This part raises and lowers a plate clip on a laboratory hand tool. It runs in an M10 x 1 thread in an aluminium base, 13.5 mm long and open to the bench at its lower end.

Measured from the bench, the post's top face works between 13.5 and 19.6 mm, and can be forced down to 12.6 mm. It must never reach the bench. An acetal shoe lies on the top face and takes its load on a line 4.3 mm from the axis.

A thumb screw turns the post and is locked to it for good. Below the top face it has a 4.0 mm shank, 2.5 mm long, whose shoulder must seat, then an M3 x 0.5 stud 5 mm long. A round elastic pellet, 3 mm across and 10.5 mm long, lies crosswise in the post and brakes it against the base's thread at every height.

The clip pulls up with 5.5 N. Someone leaning on it pulls the thumb screw up with 130 N and presses the shoe down with 180 N. Ethanol wipes. Quantity: 1,600 a year.

Forced down, the top face is 12.6 mm above the bench, so I make the post 12.5 mm long. At its highest it then still has 13.5 − (19.6 − 12.5) = 6.4 mm in the base, ample for an M10 thread that carries the difference of 180 − 130 = 50 N.

It is turned from stainless 303, which cuts freely and stands ethanol. Top face, seat and both threads come from one chucking, so the thumb screw runs true. The end chamfers are 0.6 mm, which leaves a flat top of 4.4 mm radius, just enough to stand under the shoe's load line at 4.3 mm.

The seat is 4.1 mm wide and 2.5 mm deep. The M3 thread runs to 8.3 mm, 0.8 mm past the stud, so the shoulder seats before the stud runs out of thread.

The pellet's cross hole is 10 mm below the top, where the base covers it at every height. It is 3.4 mm wide, so the squeezed pellet can swell. Only 0.8 mm of metal remains below it.

The model, in FreeCAD:

```python
"""Height post. Threaded outside; the shoe lies on its top face, and the thumb screw's shoulder on the floor of its seat."""

import FreeCAD as App
import Part
from FreeCAD import Vector

SEAT_D = 4.1
SEAT_DEPTH = 2.5
STUD_D = 3
STUD_PITCH = 0.5
STUD_TAP = 8.3
POST_D = 10
POST_L = 12.5
POST_CHAMFER = 0.6
PELLET_HOLE = 3.4
PELLET_DROP = 10

post = Part.makeCylinder(POST_D / 2, POST_L, Vector(0, 0, -POST_L))
post = post.makeChamfer(POST_CHAMFER, [e for e in post.Edges if isinstance(e.Curve, Part.Circle)])

seat = Part.makeCylinder(SEAT_D / 2, SEAT_DEPTH, Vector(0, 0, -SEAT_DEPTH))
stud = Part.makeCylinder(STUD_D / 2, STUD_TAP, Vector(0, 0, -STUD_TAP))
core = Part.makeCylinder((STUD_D - STUD_PITCH) / 2, PELLET_DROP, Vector(0, 0, -PELLET_DROP))
# seam on the y axis, where the pellet hole just touches the end of the stud hole
core.rotate(Vector(0, 0, 0), Vector(0, 0, 1), 90)
post = post.cut(seat).cut(stud).cut(core)

# cross hole for the locking pellet
pellet = Part.makeCylinder(PELLET_HOLE / 2, 2 * POST_D, Vector(0, -POST_D, -PELLET_DROP), Vector(0, 1, 0))
post = post.cut(pellet)

result = post
Part.show(result)
```
